We need the block that carries the tether's eye on the tail of a small underwater vehicle. Take its seat as datum. The seat is a round boss of 24 mm on a bar 8 mm wide and 16 mm deep, which runs fore and aft across a ring with an 89 mm bore. The ring's rim stands 26 mm above the seat, and the tether must leave over it.

The eye bolt is M5 with a 45 mm shank; the eye's centre is 8 mm above the shoulder. It passes block and bar, and ends in a 1 mm washer and a 6.2 mm lock nut. The tether pulls aft with up to 120 N. Fresh and sea water, 50 a year.

The eye has to clear a rim 26 mm up, and the bolt has to reach its nut. The shank leaves 45 - 16 - 1 - 6.2 = 21.8 mm for the block, so I make it 21 mm high. The eye's centre then stands at 29 mm, above the rim.

A pull of 120 N at 29 mm tips the block with 3.5 N m. On a 36 mm base it pivots about 17.5 mm from the bolt, which adds only some 200 N to the bolt. The bar carries that edge, since it runs in the direction of the pull.

Acetal doesn't corrode and hardly swells. The block is turned from bar and drilled 5.5 mm through, then faced on its seat. A 3 mm radius round the top leaves no sharp edge for the tether to rub on.

The part in build123d (millimetres):

```python
"""Tether anchor."""

from build123d import *

LEAD_IN = 0.5
CLEAR = {2: 2.4, 2.2: 2.7, 2.9: 3.3, 3: 3.4, 4: 4.5, 5: 5.5}
ANCHOR_D = 36
ANCHOR_H = 21


def contour(points):
    """The half section of a round piece from (r, z) corners; a third number is the radius of an arc that ends there, anticlockwise if positive."""
    with BuildSketch(Plane.XZ) as section:
        with BuildLine():
            for a, b in zip(points, points[1:] + points[:1]):
                RadiusArc(a[:2], b[:2], -b[2]) if len(b) > 2 else Line(a[:2], b[:2])
        make_face()
    return section.sketch


ANCHOR_OUTSIDE = [(ANCHOR_D / 2 - 3, ANCHOR_H), (ANCHOR_D / 2, ANCHOR_H - 3, -3), (ANCHOR_D / 2, LEAD_IN), (ANCHOR_D / 2 - LEAD_IN, 0)]

with BuildPart() as anchor:
    revolve(contour(ANCHOR_OUTSIDE + [(CLEAR[5] / 2, 0), (CLEAR[5] / 2, ANCHOR_H)]), Axis.Z)

result = anchor.part
```
